- Job: one half of a clip that grips a round brass knob, carries current from it and keeps a fuse tube shut. Two face each other across a mid-plane. The same part should serve both sides.
- Datum: underside of the jaw's foot, and the mid-plane.
- Knob: 12 mm in diameter, 16 mm long, axis on the mid-plane 67.2 mm up. Its middle lies 9 mm along from the bolt, away from the terminal's bend. It hangs from a 6 mm thick web, which stands between the jaws above the seat. It enters from above, snaps in, and must also slide out along its own axis.
- Fixing: one M6 bolt, 8 mm from the mid-plane. A 30 mm wide terminal strip lies on the foot and turns down past its edge, 15 mm from the bolt, with a 2 mm inside radius.
- A separate spring strip outside presses the jaw inward, about 22 N in all.
- A 5 mm thick stop stands on the mid-plane, up to 60.7 mm. Side guards stand 17.5 mm out, from 48 to 61 mm up.
- Current: 50 A continuous. Entry should need little force.
- Outdoors, greased. 4,000 a year.

Copper carries the current, and the separate spring supplies most of the force, so the jaw can be thin: 0.8 mm hard-rolled strip, laser cut and bent. At the knob it is about 23 mm wide, so 50 A gives 50 / (23.4 × 0.8) = 2.7 A/mm² once it has spread over the strip. The knob sits to one side and covers the strip only from 9 − 8 = 1 mm off the bolt's line to the edge at 11.7 mm. Where the current enters, it is therefore 50 / (10.7 × 0.8) = 5.8 A/mm². Over the 10 mm or so in which it spreads, that costs 50² × 0.0000175 × 10 / (10.7 × 0.8) = 0.05 W, which is harmless.

The seat is a V with 30° flanks. It centres the knob in height and leaves it free to slide lengthwise. Above the seat the strip opens at 16°, which spreads the jaws gently as the knob enters, and then flares at 45° to catch a badly aimed tube. The strip ends 97 mm above the support that carries the clip.

Below the seat the strip stands out from the mid-plane to clear the stop, then returns to a flat foot with a 6.6 mm hole. Bends are set out at a 4 mm radius, because hard copper cracks on tight ones. Both edges of the foot are notched 2 mm for the terminal's bend, so one shape fits either side.

CAD program (CadQuery, mm):

```python
"""Contact jaw.

z = 0 is the top of the support, 0.8 mm below the underside of the jaw's foot: the spring strip's foot lies between.
"""

from math import cos, radians, tan
import cadquery as cq

STRIP_W = 30
STRIP_T = 2
LEAF_T = 0.8
LEAF_R = 4
KNOB_D = 12
KNOB_Z = -12
LATCH_AT = (617, -80)
SUPPORT_W = 50
JAW_W = 30
JAW_HOLE_Y = 8
SEAT_ANGLE = 30
SEAT_LIPS = (-8, 6.5)
FLARE = 45
JAW_H = 97
LEAD_ANGLE, LEAD_H = 16, 13  # the knob spreads the jaws on this gentle slope
CLEAR = {6: 6.6, 8: 9, 10: 11}


def band(points, thickness, radius):
    """Section of a bent strip that has one face on the points."""
    points = [cq.Vector(*p) for p in points]
    legs = [(b - a).normalized() for a, b in zip(points, points[1:])]

    # points along the face, each with the direction of the strip there
    path = [(points[0], legs[0])]
    for corner, u, v in zip(points[1:-1], legs, legs[1:]):
        half = u.getAngle(v) / 2
        setback = radius * tan(half)
        inward = (v - u).normalized()
        path += [
            (corner - u * setback, u),
            (corner + inward * (radius / cos(half) - radius), (u + v).normalized()),
            (corner + v * setback, v),
        ]
    path.append((points[-1], legs[-1]))

    near = [(p.x, p.y) for p, d in path]
    far = [(p.x - d.y * thickness, p.y + d.x * thickness) for p, d in reversed(path)]

    section = cq.Workplane("YZ").moveTo(*near[0])
    for i in range(1, len(near) - 1, 3):
        section = section.lineTo(*near[i]).threePointArc(near[i + 1], near[i + 2])
    section = section.lineTo(*near[-1]).lineTo(*far[0])
    for i in range(1, len(far) - 1, 3):
        section = section.lineTo(*far[i]).threePointArc(far[i + 1], far[i + 2])
    return section.lineTo(*far[-1]).close()


height = JAW_H
tip = 23

z = KNOB_Z - LATCH_AT[1]
seat = (KNOB_D / 2 + LEAF_T) / cos(radians(SEAT_ANGLE))
throat, lip = ((seat - abs(dz) * tan(radians(SEAT_ANGLE)), z + dz) for dz in SEAT_LIPS)
lead = (lip[0] + LEAD_H * tan(radians(LEAD_ANGLE)), lip[1] + LEAD_H)

strip = band(
    [(0.2, LEAF_T), (25, LEAF_T), (22, 41), throat, (seat, z), lip, lead,
     (lead[0] + (height - lead[1]) * tan(radians(FLARE)), height)],
    LEAF_T, LEAF_R,
).extrude(JAW_W / 2, both=True)

outline = (
    cq.Workplane("XZ")
    .polyline([(0, 0), (JAW_W / 2, 0), (JAW_W / 2, 8), (JAW_W / 2 - 2, 36),
               (tip / 2, 73), (tip / 2, height + 2), (0, height + 2)])
    .mirrorY()
    .extrude(SUPPORT_W, both=True)
)
strip = strip.intersect(outline)

# room for the terminal's bend
strip = strip.cut(
    cq.Workplane("XY")
    .pushPoints([(-JAW_W / 2, 0), (JAW_W / 2, 0)])
    .box(2 * STRIP_T, STRIP_W + 2, 6 * LEAF_T)
)
strip = strip.cut(
    cq.Workplane("XY")
    .center(0, JAW_HOLE_Y)
    .circle(CLEAR[6] / 2)
    .extrude(5 / 2, both=True)
)

result = strip
```
